Design the cross-piece that keeps a long welded box beam square. The beam carries a robot arm on its end.

- Fits between two upright webs 660 mm apart and between a top and a bottom plate 300 mm apart. The bottom plate goes on afterwards, so the joint to it can't be reached.
- Load: the arm reaching sideways twists the beam with 22 kN m. Two cross-pieces share it at each end, 11 kN m each.
- A 46 mm cable bundle runs along the middle, its centre 42 mm below the top plate, and is pulled in lengthwise.
- A fitter's hand with a tool must pass lengthwise through the beam: at least 350 × 120 mm clear.
- 84 a year.

A full plate would be stiffest, but cables and a hand must pass. I keep one 15 mm S355 plate, 660 × 300, and cut two openings.

The hand gets a slot of 440 × 150 with round ends. It sits 40 mm below mid-height to leave room for the cables, with 35 mm of plate under it and 110 mm at each side. The cables get a notch in the top edge, 110 wide and 80 deep. The bundle reaches 65 mm down, so 15 mm stays free, and 30 mm corner radii keep the stress down where the bridge begins.

The bridge between notch and slot is 35 mm deep. The twist brings 11 kN m / (2 × 660 mm) = 8.3 kN of shear. Over half the notch, 55 mm, that bends the bridge with 0.46 kN m, or 150 MPa before the top plate helps.

The plate is laser-cut and welded to the top plate and both webs. The laser leaves sharp edges, which can cut the fitter's hand and the cables' sheaths, so slot and notch are rounded by 1 mm on both faces before the plate is welded in.

The model, in build123d:

```python
"""Beam diaphragm. x runs along the beam; z = 0 is the arm's mounting face, 40 mm under the beam and 60 mm under this plate."""

from build123d import *

PLATE, WEB = 20, 15
BEAM_LOW = 40
BEAM_HIGH = 380
INNER_WEB_Y = 345
BEAM_MID = (BEAM_LOW + BEAM_HIGH) / 2
DIAPHRAGM_HOLE = (440, 150)
CABLE_NOTCH = (110, 80)
OPENING_ROUND = 1  # on the edges of slot and notch, before welding: spares hand and cables
CUT = Mode.SUBTRACT


def outline(corners, discs=()):
    """A polygon with its rounded corners, and discs (a, b, diameter) joined to it."""
    points = [c[:2] for c in corners]
    clockwise = sum(p[0] * q[1] - p[1] * q[0] for p, q in zip(points, points[1:] + points[:1])) < 0
    with BuildSketch() as flat:
        if points:
            Polygon(*(points[::-1] if clockwise else points), align=None)
        for a, b, r in (c for c in corners if len(c) == 3 and c[2]):
            fillet(flat.vertices().sort_by_distance((a, b, 0))[0], r)
        for a, b, d in discs:
            with Locations((a, b)):
                Circle(d / 2)
    return flat.sketch


def span(a0, a1, b0, b1, r=0):
    return outline([(a0, b0, r), (a1, b0, r), (a1, b1, r), (a0, b1, r)])


with BuildPart() as diaphragm:
    with BuildSketch(Plane.YZ):
        add(span(WEB - INNER_WEB_Y, INNER_WEB_Y - WEB, BEAM_LOW + PLATE, BEAM_HIGH - PLATE))
        with Locations((0, BEAM_MID - CABLE_NOTCH[1] / 2)):
            SlotOverall(*DIAPHRAGM_HOLE, mode=CUT)
        with Locations((0, BEAM_HIGH - PLATE)):
            RectangleRounded(CABLE_NOTCH[0], 2 * CABLE_NOTCH[1], 30, mode=CUT)
    extrude(amount=WEB / 2, both=True)
    half_width, half_height = INNER_WEB_Y - WEB, BEAM_HIGH - PLATE - BEAM_MID
    rims = diaphragm.faces().filter_by(Axis.X).edges()  # less the plate's outer edges, which stay square for the welds
    rims = rims.filter_by(lambda e: abs(e.center().Y) < half_width - 1 and abs(e.center().Z - BEAM_MID) < half_height - 1)
    fillet(rims, OPENING_ROUND)

result = diaphragm.part
```
